We need the upper deck of a six-legged climbing robot. It steadies the tops of six swinging hips and carries the controls. Positions are from the body's centre, x to the rear and y to the right.

- Hip bearings, 10 mm outside: x = −138, 0 and 138, y = ±62. Each may stand 0.5 mm off until this part locates it, and its top is 2.7 mm above the posts' tops, give or take 0.5 mm. Side load is 130 N.
- Posts below, M3, all at one height: x = ±38 and ±92 at y = ±45; also (−158, ±17).
- Stop button, 16 mm barrel: (−158, 0).
- Rocker switch, cut-out 19.2 × 13 mm, long side across, 0.2 mm longer in a 2 mm panel: (96, 20).
- Camera, two M3 14 mm apart: centre (−192, −20), facing 210°.
- Pump mounts, M3: (122, −31), (149, −39.5) and (149, −22.5).
- Two lamps in self-adhesive holders, 7 mm across: (10, 48) and (−118, −57).

A circuit board below, x −38 to 84 and y ±33, must lift out past it. Indoor use, two a year.

Everything can share one level, so the whole frame is one flat 2 mm sheet of 5052, laser cut. Flat sheet is stiff in its own plane, which is where the 130 N bearing loads act. On the 10 × 1.5 mm of seat left beside its countersink, that is only 9 MPa.

Two 9 mm rails run over the posts at y = ±45, joined by three cross bars. The bars at x = −48 to −40 and 91 to 101 leave the board free to lift out. Short arms with 19 mm round ends reach the hips.

The right rail is wider toward the rear. The rear right hip stands 37 mm behind the last bar, on this rail alone: 130 N across it makes 4.8 N m, which on the 27 mm³ of a 9 mm rail would be 178 MPa, and 5052-H32 may yield at 160 MPa. So the right rail is widened inward to 15 mm, y = 34.5 to 49.5, from x = 38 to its rear end. That brings the stress down to 64 MPa and still clears the board by 1.5 mm. The switch's pad runs into the wide rail, so that its rounded corners leave no wedge-shaped notch there; the inner corners between the two are square.

The bearing seats are 10.1 mm, a slip fit for retaining compound, so each bearing can set at its own height. Each seat has a 90° countersink underneath that is 0.5 mm wider all round. It catches a hip that stands 0.5 mm off and draws it into line as the frame comes down. The seats are reamed after cutting; the M3 holes are 3.4 mm. Separate pads carry switch, pump and camera.

CAD program (build123d, mm):

```python
"""Top frame."""

from build123d import *

HIP_X, HIP_Y = 138, 62  # swing axes
LEGS = [  # name, end, side, heading at mid travel, travel to each side, heading as it stands
    ("front right", -1, 1, 135, 45, 127),
    ("middle right", 0, 1, 90, 50, 44),
    ("rear right", 1, 1, 45, 45, 6),
    ("front left", -1, -1, -135, 45, -171),
    ("middle left", 0, -1, -90, 50, -136),
    ("rear left", 1, -1, -45, 45, -53),
]
PLATE = 2
M3_CLEAR = 3.4
BEARING_D = 10
SWING_FLOAT = 0.5  # each way: a hip's place until this frame has centred it, and its bearing's height in the frame
SWING_SEAT_D = BEARING_D + 0.1  # a slip fit, filled with retaining compound
STOP_X, STOP_POST_Y = -158, 17
COVER_POSTS = [(x, y) for x in (-92, -38, 38, 92) for y in (-45, 45)]
STOP_POSTS = [(STOP_X, -STOP_POST_Y), (STOP_X, STOP_POST_Y)]  # take the blow of a palm on the stop button
STANDOFFS = COVER_POSTS + STOP_POSTS
CORNER = 4
RAIL_L, RAIL_W, FRAME_W = 244, 9, 99
WIDE_RAIL = (38, 122, 34.5, 49.5)  # the right rail's rear part, which alone carries the rear right hip's side load
FRAME_BARS = [(-128, -118), (-48, -40), (91, 101)]
FRAME_EYE_D, FRAME_ARM_L = 19, 19
FRAME_TONGUE, FRAME_NOSE, CAMERA_ARM = (-150, -120, -6, 6), (-170, -146, -28, 22), (-192, -160, -28, -12)
SWITCH_PAD, PUMP_SHELF = (85, 107, 5, 39), (91, 156, -45, -17)  # the switch's pad runs into the wide rail
FRAME_WINDOWS = [(102, 115, -37, -25), (129, 143, -37, -25)]
PUMP_X, PUMP_Y = 141, -31
PUMP_MOUNTS = [(-19, 0), (8, -8.5), (8, 8.5)]
FRAME_LAMPS, LAMP_PAD_D = [(10, 48), (-118, -57)], 9  # on the top frame: all cups hold; the servos are live
SWITCH_AT, SWITCH_CUT, SWITCH_EASE = (96, 20), (19.2, 13), 0.2  # cut-out of a 21 x 15 rocker switch, longer in a 2 mm panel
STOP_BARREL = 16
CAMERA_AT, CAMERA_HEADING = (-192, -20), 210
CAMERA_SCREW_PITCH = 14
CAMERA_PAD_D = 22


def patches(*rectangles, corner=0):
    """Rectangles given by x from, x to, y from and y to."""
    with BuildSketch() as plan:
        for x0, x1, y0, y1 in rectangles:
            with Locations(((x0 + x1) / 2, (y0 + y1) / 2)):
                RectangleRounded(x1 - x0, y1 - y0, corner) if corner else Rectangle(x1 - x0, y1 - y0)
    return plan.sketch


def hip_places(z=0):
    """The six swing axes, each with x along its leg at mid travel."""
    return [Location((end * HIP_X, side * HIP_Y, z), (0, 0, rest)) for _, end, side, rest, _, _ in LEGS]


PUMP_FEET = [(PUMP_X + x, PUMP_Y + y) for x, y in PUMP_MOUNTS]

rail_y = (FRAME_W - RAIL_W) / 2
with BuildPart() as frame:
    with BuildSketch():
        with Locations((0, rail_y), (0, -rail_y)):
            Rectangle(RAIL_L, RAIL_W)
        add(patches(*[(*bar, -rail_y, rail_y) for bar in FRAME_BARS], WIDE_RAIL, FRAME_TONGUE, CAMERA_ARM))
        add(patches(FRAME_NOSE, SWITCH_PAD, PUMP_SHELF, corner=CORNER))
        add(patches(*FRAME_WINDOWS, corner=CORNER), mode=Mode.SUBTRACT)
        with Locations(CAMERA_AT):
            Circle(CAMERA_PAD_D / 2)
        with Locations(FRAME_LAMPS[1]):
            Circle(LAMP_PAD_D / 2)
        for (_, end, *_), place in zip(LEGS, hip_places()):  # an arm to each swing bearing
            with Locations(place):
                if end:
                    with Locations((-FRAME_ARM_L / 2, 0)):
                        SlotCenterToCenter(FRAME_ARM_L, FRAME_EYE_D)
                else:
                    Circle(FRAME_EYE_D / 2)
                    Rectangle(FRAME_ARM_L, FRAME_EYE_D, align=(Align.MAX, Align.CENTER))
    extrude(amount=PLATE)
    with Locations(*hip_places()), Locations(Rot(180, 0, 0)):
        CounterSinkHole(SWING_SEAT_D / 2, SWING_SEAT_D / 2 + SWING_FLOAT, counter_sink_angle=90)
    with Locations(*STANDOFFS, *PUMP_FEET):
        Hole(M3_CLEAR / 2)
    with Locations(Location(CAMERA_AT, CAMERA_HEADING)), GridLocations(0, CAMERA_SCREW_PITCH, 1, 2):
        Hole(M3_CLEAR / 2)
    with Locations((STOP_X, 0)):
        Hole(STOP_BARREL / 2 + 0.1)
    with Locations(SWITCH_AT):
        Box(SWITCH_CUT[1], SWITCH_CUT[0] + SWITCH_EASE, 3 * PLATE, mode=Mode.SUBTRACT)

result = frame.part
```
